Please design the lid that closes the upper end of a finned pump controller. The pump's base lies flat on it, so nothing may stand proud.

Coordinates are from the pump's axis, x towards the connector panel. The pump's bolts pass through at ±60° on a 192 mm circle (6 mm holes) and at 180° (3.4 mm slot). M3 threads wait below at (−43, ±80.5), (−82, ±40.7) and (81, ±78).

The frame underneath follows a 100 mm radius. Its fins begin at y ±88 and x −89, over 37.3 mm either side of the centrelines, and air must pass along them. At the nose a rib 22.6 mm wide runs out to x −99.5. The panel's outer face is at x 97 and is 168 mm wide. Indoor air, 1,500 a year, and keep it light: the whole unit is held up by hand.

A flat lid with holes needs no tool: I laser cut it from 1 mm DC01, countersink it and zinc plate it. It weighs about 0.25 kg.

The outline covers the frame but steps in to the fin roots, y ±88 and x −89, so the air channels stay open. A tongue covers the nose rib and holds the 6 × 3.4 mm slot. The front edge stops 0.5 mm short of the panel's face. Outer corners have a 1 mm radius.

The flush face decides the screws. An ordinary M3 countersunk head is deeper than this sheet, so I use undercut heads 0.9 mm high. Each of the six holes is 4.3 mm, opened at 90° to 5.6 mm. That countersink is 0.65 mm deep and leaves a 0.35 mm land instead of a knife edge.

CAD program (build123d, mm):

```python
"""Top cover."""

from math import cos, radians, sin, sqrt
from build123d import *

RADIUS = 100
SHEET = 1
FIN_ZONE, FLANK_Y, NOSE_X, NOSE_RIB, NOSE_END = 37.3, 88, -89, 22.6, -99.5
SHOULDER_Y = sqrt(RADIUS**2 - FIN_ZONE**2)
BOLT_R, BOLT_ANGLE, BOLT_D = 96, 60, 6
BOLTS = [(BOLT_R * cos(radians(BOLT_ANGLE)), s * BOLT_R * sin(radians(BOLT_ANGLE))) for s in (1, -1)]
NOSE_SLOT_X, NOSE_SLOT_L, NOSE_SLOT_W = -95.5, 6, 3.4
BODY_SCREWS = [(-43, 80.5), (-82, 40.7), (-82, -40.7), (-43, -80.5)]
LIP_SCREWS = [(81, 78), (81, -78)]
SINK_D = 5.6
SINK_HOLE = 4.3
PANEL_X = 97
PANEL_W = 168
PLAY = 0.5


def both_sides(points):
    return points + [(x, -y) for x, y in reversed(points)]


def corners(sketch):
    """The vertices at which the outline is still sharp."""
    edges = sketch.face().outer_wire().order_edges()
    sharp = [a @ 1 for a, b in zip(edges, edges[1:] + edges[:1]) if (a % 1).get_angle(b % 0) > 20]
    return [v for v in sketch.vertices() if any((Vector(v) - p).length < 0.001 for p in sharp)]


def cover_blank():
    with BuildSketch() as blank:
        Circle(RADIUS)
        Polygon(*both_sides([(-FIN_ZONE, RADIUS), (NOSE_X, RADIUS)]), align=None, mode=Mode.INTERSECT)
        Rectangle(-NOSE_END, NOSE_RIB, align=(Align.MAX, Align.CENTER))
        Polygon(*both_sides([(PANEL_X - PLAY, PANEL_W / 2), (FIN_ZONE, SHOULDER_Y), (FIN_ZONE, FLANK_Y), (-FIN_ZONE, FLANK_Y)]), align=None)
        fillet(corners(blank.sketch), 1)
        with Locations(BOLTS):
            Circle(BOLT_D / 2, mode=Mode.SUBTRACT)
        with Locations((NOSE_SLOT_X, 0)):
            SlotOverall(NOSE_SLOT_L, NOSE_SLOT_W, mode=Mode.SUBTRACT)
    return blank.sketch


TOP_SCREWS = BODY_SCREWS + LIP_SCREWS
screws = TOP_SCREWS

blank = cover_blank()
with BuildPart() as plate:
    extrude(blank, SHEET)
    with Locations((0, 0, SHEET)), Locations(screws):
        CounterSinkHole(SINK_HOLE / 2, SINK_D / 2, counter_sink_angle=90)

result = plate.part
```
